One slow shaft in a toy robot (100,000 a year) first closes its hands and then lifts its chest. Design the piece on the shaft's end that does both. Datum: shaft axis in the robot's middle plane; z to the left, in mm.

- Shaft: 5.9 round with flats 4.8 apart. It ends at z 2.4 with a screw hole.
- Bearing: fixed bore from z 1.9 to 9.8, tapering from 9.6 to 9.4, in a boss 12.8 across. A shim lies at z 10.
- Travel: 216°, in the sense up, forward, down. It starts with the chest up and the hands shut, and ends with the hands open; to grip and lift, the shaft turns back. A fixed rib under the axis ends it both ways: 120° long, from 22° below forward to 38° below backward, radius 10.6, z 2 to 3.8.
- Roller, 8 across, 3 wide, axis 4.3 up. For the first 116° it stays 16.4 behind the axis; over the next 98° it comes 4.7 nearer. It presses with up to 35 N, when a child prises the hands open.
- Link: bore 4.75, z −2.1 to −5.5, throw 5. At the start it stands 54° above forward. It loads the pin with 58 N when square to the throw, and with more at the start, where it lies only 11.5° off the throw's line. It loads the pin most where the chest is lowest, 162° after the start, where it lies along that line.

Cam, link pin and stop must keep their angles to each other, so they are one moulding. Acetal suits it, because the hub and the pin slide, and the roller runs on the cam.

The cam is a 3.4 mm disc across the middle plane, in line with the roller. It has a radius of 13 mm where the hands are shut and about 8.5 mm where they are open. The ramp between them runs at an even rate with a short easing at each end, which keeps the torque level.

On the right stands the link's pin, 4.5 mm across. At its root it bends with 58 × 2.1 = 122 N·mm, or 14 MPa with its screw hole. The load is higher at the start, if the chest is held down as it arrives there. The same torque, 58 × 5 = 290 N·mm, then works on a lever of 5 × sin 11.5° = 1.0 mm, and against friction of about 0.15 in pin and hub, which adds 0.15 × (2.25 + 4.7) = 1.0 mm. That makes 290 / 2.0 = 145 N and 35 MPa, about half of acetal's yield stress of 65 MPa. The worst place is where the chest is lowest, if something holds it up just before it gets there. The link then lies along the throw, and only the friction's 1.04 mm is left: 290 / 1.04 = 279 N, which bends the root with 279 × 2.1 = 586 N·mm, or 67 MPa. So the pin as drawn can yield there. It must grow to 4.8 mm, which just clears the recess of the screw's head, and the link's bore to 5.05. The friction's lever is then 0.15 × (2.4 + 4.7) = 1.07 mm, and the stress about 54 MPa. On the left the hub, 9.4 mm across at its root, follows the taper of the bearing. Inside it a seat with two flats takes the shaft. The screw's head is sunk in the cam, so the link passes over it.

A lug 24° long meets both ends of the fixed rib, which leaves 360 − 120 − 24 = 216° of travel.

The model, in FreeCAD:

```python
"""Crank. Cam, crank pin and stop lug in one.

From the brief's datum, X points backward, Y up and Z to the left. It is drawn 56° after the start of its travel.
"""

import math
import FreeCAD as App
import Part
from FreeCAD import Vector

WALL = 1.8
TAPER = 0.7  # the draft of bosses, bores and hidden ribs
LEAD_IN = 0.4  # the chamfer at the mouth of a bore
SCREW_HEAD_D = 4.9
CLEAR_D = 2.9
PIN_SCREW = (2.2, 6.5)
PIN_PILOT_D = 1.8
PINION, GEAR = (0.5, 12, 0.3, 1, 1.55), (0.5, 40, -0.3, 1.3, 1.25)
END_PLAY = 0.2
CRANK_AXIS = (23.5, 142)
LINK_EYE = (3, 91)
LAST_PINION = (0.6, 10, 0.42, 0.85, 1.6)
CLUTCH_GEAR = (0.6, 40, -0.42, 1.35, 1.25)
IDLER_TOWARD, WORM_WHEEL_TOWARD, MOTOR_TOWARD = -105.5, -6.5, 28
LIFT_BACK = 3.8
CRANK_SEAT = (5.9, 4.8)
CRANK_SEAT_Z = 2.4
CRANK_HUB_D = 9.4
CRANK_HUB_TOP = 10
CAM_T, CAM_HIGH, CAM_LIFT, CAM_RAMP, CAM_EASE = 3.4, 13, 4.7, (60, 158), 0.15  # the hands open while the crank turns through the ramp
CRANK_R, CRANK_PIN_D, CRANK_RANGE = 5, 4.5, (-56, 160)
CRANK_LUG, CRANK_LUG_RING = (18, 42), (7.4, 10.6)  # angles and radii
LINK_L = 56.9
LINK_Y = (2.1, 5.5)
SLIDE_Z = 146.3
CAM_ROLLER_D = 8

ORIGIN, Z_AXIS = Vector(0, 0, 0), Vector(0, 0, 1)


def tan(degrees):
    return math.tan(math.radians(degrees))


def polar(radius, degrees):
    return radius * math.cos(math.radians(degrees)), radius * math.sin(math.radians(degrees))


def turn_z(vector, degrees):
    return App.Rotation(Z_AXIS, degrees).multVec(vector)


def rectangle(x, y, z):
    """A closed wire that reaches x and y to each side of the Z axis."""
    return Part.makePolygon([Vector(-x, -y, z), Vector(x, -y, z), Vector(x, y, z), Vector(-x, y, z), Vector(-x, -y, z)])


def post(spot, d, z0, z1, draft=TAPER):
    """A round of diameter d at z0, narrowing toward z1 by the draft."""
    height, foot, way = abs(z1 - z0), Vector(spot[0], spot[1], z0), Vector(0, 0, z1 - z0)
    if not draft:
        return Part.makeCylinder(d / 2, height, foot, way)
    return Part.makeCone(d / 2, d / 2 - height * tan(draft), height, foot, way)


def pilot(spot, mouth, way, depth, d):
    """The cored hole for a thread-forming screw, with its lead-in."""
    r, end = d / 2, mouth + way * depth
    profile = [(0, mouth - way * 0.1), (r + 0.4, mouth - way * 0.1), (r, mouth + way * 0.3), (r - depth * tan(TAPER), end), (0, end)]
    points = [Vector(spot[0] + x, spot[1], z) for x, z in profile]
    section = Part.Face(Part.makePolygon(points + points[:1]))
    return section.revolve(Vector(spot[0], spot[1], 0), Z_AXIS, 360)


def lead_in(spot, d, mouth, way, size=LEAD_IN):
    """The chamfer at the mouth of a bore that runs that way."""
    return post(spot, d + 2 * size, mouth, mouth + way * (size + 0.2), 45)


def double_d(d, flats, z0, z1, draft):
    """A round with two flats that face along X."""
    inset = abs(z1 - z0) * tan(draft)
    block = Part.makeLoft([rectangle(flats / 2, d, z0), rectangle(flats / 2 - inset, d - inset, z1)], True, True)
    return post((0, 0), d, z0, z1, draft).common(block)


def meshing(turn, teeth, other_teeth, toward):
    """How far the gear that lies in that direction is turned, so that its teeth fall between these."""
    return toward + 180 + (toward - turn) * teeth / other_teeth + 180 / other_teeth


def crank_pin():
    """Where the link holds the crank's pin as drawn, on the forward side."""
    eye = (CRANK_AXIS[0] - LINK_EYE[0], LINK_EYE[1] - CRANK_AXIS[1])
    span = math.hypot(*eye)
    opening = math.acos((CRANK_R ** 2 + span ** 2 - LINK_L ** 2) / (2 * CRANK_R * span))
    return polar(CRANK_R, math.degrees(math.atan2(eye[1], eye[0]) - opening))


def cam_roller_x():
    """Where the tappet's roller stands on the cam's high dwell."""
    return CRANK_AXIS[0] - math.sqrt((CAM_HIGH + CAM_ROLLER_D / 2) ** 2 - (SLIDE_Z - CRANK_AXIS[1]) ** 2)


def cam_contact(crank):
    """The point of the cam that touches the roller at this angle of the crank, and the cam's normal there.
    The tappet moves at an even rate between two short easings."""
    span = CAM_RAMP[1] - CAM_RAMP[0]
    t = min(max((crank - CAM_RAMP[0]) / span, 0), 1)
    runs = [max(t - start, 0) for start in (0, CAM_EASE, 1 - CAM_EASE)]
    gain = CAM_LIFT / CAM_EASE / (1 - CAM_EASE)
    fall, rate = gain * (runs[0] ** 2 - runs[1] ** 2 - runs[2] ** 2) / 2, gain * (runs[0] - runs[1] - runs[2]) / math.radians(span)
    centre = Vector(CRANK_AXIS[0] - cam_roller_x() - fall, SLIDE_Z - CRANK_AXIS[1], 0)
    normal = (centre - Vector(0, rate, 0)).normalize()
    return [turn_z(v, -crank) for v in (centre - normal * (CAM_ROLLER_D / 2), normal)]


def cam_face():
    """A high dwell, the ramp, a low dwell and a straight return."""
    (a0, a1), first, last = CAM_RAMP, CRANK_RANGE[0] - 12, CRANK_RANGE[1] + 50
    spot = lambda crank: cam_contact(crank)[0]
    start, end = [turn_z(cam_contact(a)[1], -90) for a in CAM_RAMP]
    ramp = Part.BSplineCurve()
    ramp.interpolate(Points=[spot(a0 + (a1 - a0) * k / 14) for k in range(15)], InitialTangent=start, FinalTangent=end)
    return Part.Face(Part.Wire([
        Part.Arc(spot(first), spot(0), spot(a0)).toShape(),
        ramp.toShape(),
        Part.Arc(spot(a1), spot(last - 20), spot(last)).toShape(),
        Part.LineSegment(spot(last), spot(first)).toShape(),
    ]))


def crank_pin_pilot():
    return pilot(crank_pin(), -LINK_Y[1] - END_PLAY, 1, PIN_SCREW[1], PIN_PILOT_D)


def lift_turns():
    """How far the three gears that drive the shaft stand turned in the model, the one on the shaft first. The seat's flats follow that one."""
    wheel = MOTOR_TOWARD - 90
    idler = meshing(wheel, PINION[1], GEAR[1], WORM_WHEEL_TOWARD + 180)
    return meshing(idler, LAST_PINION[1], CLUTCH_GEAR[1], IDLER_TOWARD + 180), idler, wheel


inner, outer = CRANK_LUG_RING
cam = cam_face().translated(Vector(0, 0, -CAM_T / 2)).extrude(Vector(0, 0, CAM_T))
hub = post((0, 0), CRANK_HUB_D, CAM_T / 2, CRANK_HUB_TOP, TAPER)

lug_foot, lug_height = Vector(0, 0, CAM_T / 2), LIFT_BACK - 0.3 - CAM_T / 2
lug = Part.makeCylinder(outer, lug_height, lug_foot, Z_AXIS, CRANK_LUG[1] - CRANK_LUG[0])
lug = lug.cut(Part.makeCylinder(inner, lug_height, lug_foot)).rotated(ORIGIN, Z_AXIS, CRANK_LUG[0])

pin = post(crank_pin(), CRANK_PIN_D, -CAM_T / 2, -LINK_Y[1] - END_PLAY, 0.5)
crank = cam.multiFuse([hub, lug, pin]).removeSplitter()

seat = double_d(*(size - 0.1 for size in CRANK_SEAT), CRANK_SEAT_Z, CRANK_HUB_TOP, -0.5)
for tool in (
    post((0, 0), SCREW_HEAD_D + 0.3, CRANK_SEAT_Z - WALL, -CAM_T / 2, 0),
    post((0, 0), CLEAR_D, 0, CRANK_SEAT_Z, 0),
    crank_pin_pilot(),
    seat.rotated(ORIGIN, Z_AXIS, lift_turns()[0]),
    lead_in((0, 0), CRANK_SEAT[0], CRANK_HUB_TOP, -1),
):
    crank = crank.cut(tool)

result = crank.removeSplitter()
Part.show(result)
```
